Design the half of a gripper's body that guides its three jaws, 300 a year. Datum: centre of the joint face, z up; jaws at 90°, 210°, 330°.

- Below: a 136.9 mm collar, 10 high, holding a piston that stops at z 9.6 under 8 bar. Its 32 mm rod, with a 2.5 mm fillet at its foot, passes through. Air arrives at x 22.5, y −71.5. Six M6 screws at radius 78, 20° either side of each jaw; a 5 mm dowel at radius 78, 90°.
- Wedge on the rod: z 16.5 to 46.4 over its travel, arms 12.5 wide reaching radius 41, guide pads at radius 25.96 (30°, 150°, 270°).
- Jaws: foot 40.92 × 15.92 from z 17.54, neck 20.1. The foot's top runs from radius 14.6 to 88.5 closed, and moves 16 outward. Each bears 5,000 N upward and, gripping, up to 500 Nm tipping.
- Between the jaws: M4 cover screws at radius 31, z 47; M8 mounting screws at radius 75.
- 8 mm sensors from below at radius 80 (210°, 330°), tips at z 15.7. Pads 7.8 wide under those jaws hang to z 16.7, from radius 58 outward.
- 4 mm magnetic switches in two upright C-grooves, open to the flat at 30° and in line with those of the half below: centres at x 82.4, y 18.7 and x 85.9, y 12.6.
- The wedge's chamber is shut to IP40 and has an M5 purge port in the flat at 150°.

The jaws' feet run directly in T-slots, 41 mm wide with a 20.5 mm neck. The lips above them are 13.5 mm thick. With a jaw fully out, about 58 mm of its foot is still held, so 5,000 N upward gives 5,000 / (2 × 10.2 × 58) = 4.2 MPa on the lips. Tipping loads the ends far harder, which is why I use 7075-T6, hard anodised for wear.

Between the slots, three pockets go down to z 25.5. They save weight and give the M8 heads their seats, leaving arms 78 mm wide. Pockets, slots and the wedge's three guide lands are milled in one set-up, so jaws and wedge share a centre.

The joint side is turned: the collar's recess, the rod's bore with its seal groove, and a raised ring of 84 to 100 mm diameter that stops the piston. A notch leads the air over the collar. Shoulders in the sensor bores stop the tips at z 15.7.

The part in build123d (millimetres):

```python
"""Upper housing. The guide body. Origin: the middle of the joint face."""

from math import atan2, cos, degrees, hypot, radians, sin, tan
from build123d import *

BODY_D = 185
FLAT_R = 83.5
ARM_END_R = 88.5
JAW_ANGLES = (90, 210, 330)
FLAT_ANGLES = (30, 150, 270)
JOINT_Z = 27
TOP_Z = 74
SEAM_CHAMFER = 0.2
ARM_W = 78
TOP_ROUND = 6
POCKET_Z = 52.5
POCKET_R = 30
POCKET_FILLET = 5
PITCH = {4: 0.7, 5: 0.8, 6: 1, 8: 1.25, 10: 1.5, 12: 1.75}
CORE = {4: 3.3, 5: 4.2, 6: 5, 8: 6.8, 10: 8.5, 12: 10.2}
RUN_OUT = 2
DRILL_POINT = 118
LEAD, SEAT_LEAD, THREAD_LEAD = 0.5, 0.3, 0.2
MOUNT_R = 75
MOUNT_CLEAR = 9
MOUNT_SEAT_D = 14
MOUNT_SEAT_DEPTH = 8.2
FLOOR_Z = 6.3
PISTON_STROKE = 19.1
COLLAR_D = 137
ROOF_Z = 37.4
STOP_RING, STOP_PROUD = (84, 100), 0.3  # stopped on this ring of the roof, the piston hardly bends
BORE_LEAD, SEAL_LEAD, SEAL_LEAD_ANGLE = 2, 1.5, 20
HOUSING_SCREW = 6
HOUSING_SCREW_R = 78
HOUSING_SCREW_SPREAD = 20
HOUSING_THREAD_DEPTH = 14
DOWEL_D = 5
DOWEL_R = 78
DOWEL_ANGLE = 90
DOWEL_HOLE_DEPTH = 6
PIN_SLIP = 0.03
PISTON_T = 11.2
LAND = 1
ROD_D = 32
ROD_GAP = 0.25
ROD_LEAD = 1.5  # the bore's chamfer clears the fillet at the stop
ROD_GROOVE = (36.2, 3.2)
PORT_X = 22.5
AIR_D = 4
RISER_Y = -71.5
PLUG = 5
PLUG_THREAD_DEPTH = 6.5
RISER_DEPTH = 12
NOTCH_D, NOTCH_W, NOTCH_R, NOTCH_Z = 25, 2.5, 63.5, 39
MOUTH_D, MOUTH_R = 26, 53.5
PURGE_Z, PURGE_T, PURGE_DEPTH, PURGE_ANGLE = 47, 11.5, 55, 150
SLOT_Z, WING_Z = 44.5, 60.5
NECK_W, FOOT_W = 20.5, 41
GUIDE_R = 26  # three lands between the T-slots guide the wedge's three ground pads
CHAMBER_R, CHAMBER_CORNER, CHAMBER_Z = 24, 8.5, 43
HOOK_ROOM_W, HOOK_ROOM_R = 18, 36
COVER_SCREW, COVER_SCREW_R = 4, 31
COVER_HOLE_D = 7
COVER_THREAD_DEPTH = 9.5
SENSOR_ANGLES = JAW_ANGLES[1:]
SENSOR_R, SENSOR_D = 80, 8.2
SENSOR_STOP_Z, SENSOR_WINDOW_D = 42.7, 7  # a shoulder stops the sensor 1 below the dog's pad
CLAMP_SCREW, CLAMP_Z = 4, 36
TRACK_W, TRACK_DEPTH = 10, 1.2
TRACK_END_R, TRACK_CORNER = 56.5, 3.2  # a track ends at the open jaw's foot, which keeps the wedge chamber shut to IP40
SWITCH_D, SWITCH_MOUTH, SWITCH_R, SWITCH_ANGLE, SWITCH_T = 4.2, 3, 80.7, 30, (-25, -32)
PISTON_TOP_Z = FLOOR_Z + PISTON_T
STOP_Z = PISTON_TOP_Z + PISTON_STROKE
ROD_BORE_D = ROD_D + 2 * ROD_GAP
ROD_RING_Z = CHAMBER_Z - LAND - ROD_GROOVE[1] / 2
RISER_ANGLE = degrees(atan2(RISER_Y, PORT_X))
HOUSING_SCREW_ANGLES = [a + side * HOUSING_SCREW_SPREAD for a in JAW_ANGLES for side in (-1, 1)]
BORE_LEAD_R, SEAL_LEAD_R = (length * tan(radians(SEAL_LEAD_ANGLE)) for length in (BORE_LEAD, SEAL_LEAD))
ABOVE = (Align.CENTER, Align.CENTER, Align.MIN)


def polar(r, angle, t=0):
    """The point r along a direction and t to its left."""
    a = radians(angle)
    return r * cos(a) - t * sin(a), r * sin(a) + t * cos(a)


SWITCH_PLACES = [polar(SWITCH_R, SWITCH_ANGLE, t) for t in SWITCH_T]


def from_above(x, y, z):
    return Location((x, y, z))


def from_below(x, y, z):
    return Location((x, y, z), (180, 0, 0))


def from_outside(r, angle, z, t=0):
    """A place on an upright face, with its z axis pointing out of it."""
    return Plane((*polar(r, angle, t), z), x_dir=(0, 0, 1), z_dir=(*polar(1, angle), 0)).location


def turned(profile):
    """The solid that a closed list of (radius, z) sweeps about z."""
    with BuildPart() as body:
        with BuildSketch(Plane.XZ):
            with BuildLine():
                Polyline(*profile, close=True)
            make_face()
        revolve(axis=Axis.Z)
    return body.part


def point_length(d):
    return d / 2 / tan(radians(DRILL_POINT / 2))


def hole(d, depth, lead=0, flat=False):
    """A hole down from z = 0, with a chamfer at its mouth and the drill's point or a flat floor."""
    mouth = [(d / 2 + lead, 0), (d / 2, -lead)] if lead else [(d / 2, 0)]
    return turned([(0, 0), *mouth, (d / 2, -depth), (0, -depth - (0 if flat else point_length(d)))])


def core_depth(size, depth):
    return depth + RUN_OUT * PITCH[size]


def tapped(size, depth, drilled=None):
    """A tapped hole down from z = 0, in a core hole that runs deeper."""
    return hole(size, depth, THREAD_LEAD, flat=True) + hole(CORE[size], drilled or core_depth(size, depth))


def reamed(d, depth, lead=LEAD):
    """A blind pin hole, in a pilot hole that runs deeper."""
    return hole(d, depth, lead, flat=True) + hole(pilot(d), depth + 1)


def pilot(d):
    return round(d) - 0.2


def switch_grooves():
    with BuildSketch() as plan:
        with Locations(*[Location(place, SWITCH_ANGLE) for place in SWITCH_PLACES]):
            Circle(SWITCH_D / 2)
            Rectangle(SWITCH_D, SWITCH_MOUTH, align=(Align.MIN, Align.CENTER))
    return plan.sketch


def groove(z, width, root_d, out_d):
    """The ring that an O-ring's groove takes away."""
    return turned([(root_d / 2, z - width / 2), (out_d / 2, z - width / 2), (out_d / 2, z + width / 2), (root_d / 2, z + width / 2)])


def triangle(r, angles):
    """The triangle whose sides lie r from the centre and face these angles."""
    with BuildSketch() as plan:
        RegularPolygon(r, 3, major_radius=False, rotation=angles[0] + 60)
    return plan.sketch


def hexagon(flat_r, jaw_r):
    """Three sides that face the flats and three that face the jaws."""
    with BuildSketch() as plan:
        add(triangle(flat_r, FLAT_ANGLES))
        add(triangle(jaw_r, JAW_ANGLES), mode=Mode.INTERSECT)
    return plan.sketch


def chamber_outline():
    with BuildSketch() as plan:
        add(hexagon(GUIDE_R, CHAMBER_R))
        fillet(plan.vertices(), CHAMBER_CORNER)
    return plan.sketch


def arm_ends(top):
    """What the three arm ends leave, with their rounded top edges."""
    with BuildPart() as ends:
        extrude(triangle(ARM_END_R, JAW_ANGLES), top)
        fillet(ends.edges().group_by(Axis.Z)[-1], TOP_ROUND)
    return ends.part


def arms(floor, top):
    """What the three pockets leave: arms with rounded top edges and filleted feet, on a plate."""
    with BuildPart() as star:
        with BuildSketch() as plan:
            with PolarLocations(BODY_D / 3, 3, JAW_ANGLES[0]):
                Rectangle(2 * BODY_D / 3, ARM_W)
            fillet(plan.vertices().sort_by_distance((0, 0, 0))[:3], POCKET_R)
        extrude(amount=top)
        Cylinder(BODY_D, floor, align=ABOVE)
        for z, radius in ((top, TOP_ROUND), (floor, POCKET_FILLET)):
            fillet([e for e in star.edges().filter_by_position(Axis.Z, z, z) if hypot((e @ 0.5).X, (e @ 0.5).Y) < BODY_D / 2], radius)
    return star.part


top, pocket, slot, wing, chamber, roof, stop = (z - JOINT_Z for z in (TOP_Z, POCKET_Z, SLOT_Z, WING_Z, CHAMBER_Z, ROOF_Z, STOP_Z))
recess, rod = COLLAR_D / 2, ROD_BORE_D / 2
with BuildPart() as housing:
    # Three rounded arms between three pockets
    Cylinder(BODY_D / 2, top, align=ABOVE, rotation=(0, 0, FLAT_ANGLES[0]))
    fillet(housing.edges().sort_by(Axis.Z)[-1], TOP_ROUND)
    add(arm_ends(top), mode=Mode.INTERSECT)
    add(arms(pocket, top), mode=Mode.INTERSECT)
    extrude(triangle(FLAT_R, FLAT_ANGLES), top, mode=Mode.INTERSECT)
    chamfer(housing.edges().group_by(Axis.Z)[0], SEAM_CHAMFER)
    # Wedge chamber, with a lead-in for the wedge's pads, and room for the three hooks
    with BuildSketch(Plane.XY.offset(chamber)):
        add(chamber_outline())
    extrude(amount=top, mode=Mode.SUBTRACT)
    chamfer(housing.faces().sort_by(Axis.Z)[-1].inner_wires()[0].edges(), LEAD)
    with BuildSketch(Plane.XY.offset(chamber)):
        with PolarLocations(HOOK_ROOM_R / 2, 3, JAW_ANGLES[0]):
            SlotCenterToCenter(HOOK_ROOM_R, HOOK_ROOM_W)
    extrude(amount=top, mode=Mode.SUBTRACT)
    # T-slots
    for angle in JAW_ANGLES:
        with BuildSketch(Plane.YZ.rotated((0, 0, angle))):
            with Locations((0, slot)):
                Rectangle(FOOT_W, wing - slot, align=(Align.CENTER, Align.MIN))
                Rectangle(NECK_W, top, align=(Align.CENTER, Align.MIN))
        extrude(amount=BODY_D / 2, mode=Mode.SUBTRACT)
    # Recess for the collar, cylinder roof with the piston's stop ring, and the rod's bore with its seal groove
    add(turned([(0, 0), (recess + SEAL_LEAD_R, 0), (recess, SEAL_LEAD), (recess, roof), (STOP_RING[1] / 2, stop), (STOP_RING[0] / 2, stop),
                (rod + ROD_LEAD, stop + STOP_PROUD), (rod, stop + STOP_PROUD + ROD_LEAD), (rod, chamber), (0, chamber)]), mode=Mode.SUBTRACT)
    add(groove(ROD_RING_Z - JOINT_Z, ROD_GROOVE[1], ROD_GROOVE[0], ROD_D), mode=Mode.SUBTRACT)
    # The riser ends in a notch that opens over the collar
    with Locations(from_below(PORT_X, RISER_Y, 0)):
        add(hole(AIR_D, RISER_DEPTH), mode=Mode.SUBTRACT)
    with BuildSketch(Plane.XY.offset(NOTCH_Z - JOINT_Z)):
        SlotCenterPoint(polar((MOUTH_R + NOTCH_R) / 2, RISER_ANGLE), polar(NOTCH_R, RISER_ANGLE), NOTCH_D)
        with Locations(polar(MOUTH_R, RISER_ANGLE)):
            Circle(MOUTH_D / 2)
    extrude(amount=-NOTCH_W, mode=Mode.SUBTRACT)
    # Purge port into the wedge chamber
    with Locations(from_outside(FLAT_R, PURGE_ANGLE, PURGE_Z - JOINT_Z, PURGE_T)):
        add(tapped(PLUG, PLUG_THREAD_DEPTH, PURGE_DEPTH), mode=Mode.SUBTRACT)
    # Mounting holes, housing screws, dowel and cover screws
    with Locations(*[from_above(*polar(MOUNT_R, a), pocket) for a in FLAT_ANGLES]):
        add(hole(MOUNT_CLEAR, pocket), mode=Mode.SUBTRACT)
        add(hole(MOUNT_SEAT_D, MOUNT_SEAT_DEPTH, flat=True), mode=Mode.SUBTRACT)
    with Locations(*[from_below(*polar(HOUSING_SCREW_R, a), 0) for a in HOUSING_SCREW_ANGLES]):
        add(tapped(HOUSING_SCREW, HOUSING_THREAD_DEPTH), mode=Mode.SUBTRACT)
    with Locations(from_below(*polar(DOWEL_R, DOWEL_ANGLE), 0)):
        add(reamed(DOWEL_D + PIN_SLIP, DOWEL_HOLE_DEPTH), mode=Mode.SUBTRACT)
    with Locations(*[from_above(*polar(COVER_SCREW_R, a), top) for a in FLAT_ANGLES]):
        add(tapped(COVER_SCREW, COVER_THREAD_DEPTH), mode=Mode.SUBTRACT)
        add(hole(COVER_SCREW, COVER_SCREW, (COVER_HOLE_D - COVER_SCREW) / 2, flat=True), mode=Mode.SUBTRACT)
    # Tracks of the trip dogs, sensor bores with their stops and clamp screws, and C-grooves
    with BuildSketch(Plane.XY.offset(slot)):
        with Locations(*[Location(polar(TRACK_END_R, a), a) for a in SENSOR_ANGLES]):
            RectangleRounded(BODY_D / 2, TRACK_W, TRACK_CORNER, align=(Align.MIN, Align.CENTER))
    extrude(amount=-TRACK_DEPTH, mode=Mode.SUBTRACT)
    with Locations(*[from_below(*polar(SENSOR_R, a), 0) for a in SENSOR_ANGLES]):
        add(hole(SENSOR_D, SENSOR_STOP_Z - JOINT_Z, SEAT_LEAD, flat=True), mode=Mode.SUBTRACT)
        add(hole(SENSOR_WINDOW_D, slot), mode=Mode.SUBTRACT)
    with Locations(*[from_outside(ARM_END_R, a, CLAMP_Z - JOINT_Z) for a in SENSOR_ANGLES]):
        add(hole(CLAMP_SCREW, ARM_END_R - SENSOR_R, THREAD_LEAD, flat=True), mode=Mode.SUBTRACT)
    extrude(switch_grooves(), pocket, mode=Mode.SUBTRACT)

result = housing.part
```
